A tray with 40 Petri dishes slides out of an airlock into a glove box, where the deck lies 25 mm below the airlock's sill; two rails on the deck must carry it on at sill height. They stand on one loose acrylic tile, 285 x 220 mm: from its airlock end and front edge, the rails' centrelines lie 22 and 162 mm back, in line with 20 mm wide rails in the airlock that end 1.5 mm before the tile, a dish rack begins at 273 mm, and a 16 mm finger hole is centred at 142.5 and 60 mm. The tile is lifted out with its rails for wiping with detergent or dilute bleach; 200 rails a year.

What matters here is height: a step at the sill would catch the tray and shake its stacks. Each rail is therefore 25 mm high, which brings its top level with the sill.

I saw it from acrylic strip and cement it to the tile, so that the two lift out as one and leave no screw holes to clean. It is 20 mm wide, like the rails that it continues, which also gives the cement a base nearly as wide as the rail is high.

The length is 268 mm. Starting 0.5 mm inside the tile's end, it leaves a gap of 2 mm to the airlock's rail and stops 4.5 mm before the rack, so the tray is carried almost until it meets the dishes' bays. Both rails clear the finger hole by 20 mm or more.

CAD program (CadQuery, mm):

```python
"""Deck runner, drawn on end: x is its width, y its height and z its length from the airlock end; the origin is the middle of that end."""

import cadquery as cq

THIN = 5
DECK_Z = 55
SILL_Z = 85
RUNNER_W = 20
DECK_RUNNER_L = 268

result = cq.Workplane("XY").rect(RUNNER_W, SILL_Z - DECK_Z - THIN).extrude(DECK_RUNNER_L)
```
